On a trailer mover, this part joins a ball stud below to a removable coupling head above. Heights are from the ball's centre, in mm.
- Ball stud: 30.05 across, its top end at 76, with a 1 mm chamfer. The joint is permanent and must also carry the swivel's friction.
- Head: a 42 mm spigot whose foot stands at 80 and whose plate begins at 135. It must lift out by hand once a pin is drawn.
- Pin: 10 mm, crosswise at height 110, 63 long under its head. Its keeper needs 5 beyond the far side.
- The post tilts 10 degrees any way over a fixed socket, 68 across, with its top at 24.
- Load: 4,415 N down; 5,300 N sideways at the ball, with the head held level by the trailer.
- Rain, rough handling. 500 a year.

Everything is round about one axis, so it is turned from S355 bar, with a cross hole, a drain hole and a hexagon milled on, and powder-coated. Both bores are plugged for the coating: some 0.08 mm on each wall would spoil the press fit and take half of the spigot's play.

The lower bore is 30 mm, so the stud goes in with 0.05 mm of interference over 41.5 mm. It stops on a step where the bore narrows to 24 mm. Inside the stud's chamfer the step takes the drawbar's weight at 4,415 / 166 mm² = 27 MPa, so the press fit needn't.

Above it a 42.3 mm bore gives the spigot 0.3 mm of play and 42 mm of depth. The outside is 56 mm, which leaves 7 mm of pin for the keeper. At the pin the push bends the post with 5,300 × 110 mm = 583 N m. Even if the sleeve bore all of that, with the 10.5 mm hole at the most stressed place, it would see 68 MPa.

The lower end narrows to a 36 mm hexagon, 33 mm above the ball. At full tilt its corners still clear the socket by nearly 5 mm.

The stud closes the sleeve below, so without a drain rain would stand nearly 29 mm deep in it, up to the pin's hole, and could rust or freeze the spigot in. So a 4 mm hole runs from one side into the 24 mm bore, at height 79 and square to the pin's hole. It drains the floor at 80 and all but 1 mm of the bore under it, and the push puts only some 40 MPa on the wall there. The bare upper bore is greased.

CAD program (build123d, mm):

```python
"""Post sleeve, about the z axis. The ball's centre is at z = 226."""

from build123d import *

LEAD_IN = 0.5
POST_CHAMFER = 1
NECK_D, NECK_TOP = 30, 259
STUD_TOP = 302
STUD_STEP = 24
SLEEVE_D, SLEEVE_BORE, SLEEVE_LOW, SLEEVE_TOP, COLLAR_FLATS = 56, 42.3, 267, 348, 36
SPIGOT_LOW = 306
PIN_HOLE = 10.5
PIN_Z = 336
SLEEVE_DRAIN_D, SLEEVE_DRAIN_Z = 4, 305  # it cuts into the floor on which the spigot stands, and stays clear of the stud


def outline(corners):
    """A face from corners (x, y), each rounded if it has a radius as its third number."""
    turn = sum(a[0] * b[1] - b[0] * a[1] for a, b in zip(corners, corners[1:] + corners[:1]))
    with BuildSketch(mode=Mode.PRIVATE) as face:
        Polygon(*[c[:2] for c in (corners if turn > 0 else corners[::-1])], align=None)
        for x, y, radius in [c for c in corners if len(c) == 3]:
            fillet(face.vertices().sort_by_distance((x, y, 0))[0], radius)
    return face.sketch


def turned(corners):
    """A solid of revolution about z from corners (radius, z)."""
    with BuildPart(mode=Mode.PRIVATE) as part:
        revolve(Plane.XZ * outline(corners), Axis.Z)
    return part.part


def sleeve_collar():
    with BuildSketch(Plane.XY.offset(NECK_TOP), mode=Mode.PRIVATE) as collar:
        RegularPolygon(COLLAR_FLATS / 2, 6, major_radius=False)
    return collar.sketch


r, bore, seat, step, c = SLEEVE_D / 2, SLEEVE_BORE / 2, NECK_D / 2, STUD_STEP / 2, POST_CHAMFER
with BuildPart() as sleeve:
    add(turned([(0, SLEEVE_LOW), (r - c, SLEEVE_LOW), (r, SLEEVE_LOW + c), (r, SLEEVE_TOP - c), (r - c, SLEEVE_TOP), (0, SLEEVE_TOP)]))
    extrude(sleeve_collar(), SLEEVE_LOW - NECK_TOP)
    add(turned([(0, NECK_TOP), (seat + LEAD_IN, NECK_TOP), (seat, NECK_TOP + LEAD_IN), (seat, STUD_TOP), (step, STUD_TOP), (step, SPIGOT_LOW),
                (bore, SPIGOT_LOW), (bore, SLEEVE_TOP - c), (bore + c, SLEEVE_TOP), (0, SLEEVE_TOP)]), mode=Mode.SUBTRACT)
    with Locations((0, 0, PIN_Z)):
        Cylinder(PIN_HOLE / 2, SLEEVE_D + 2, rotation=(90, 0, 0), mode=Mode.SUBTRACT)
    with Locations((SLEEVE_D / 2, 0, SLEEVE_DRAIN_Z)):  # rain leaves by one side
        Cylinder(SLEEVE_DRAIN_D / 2, SLEEVE_D, rotation=(0, 90, 0), mode=Mode.SUBTRACT)

result = sleeve.part
```
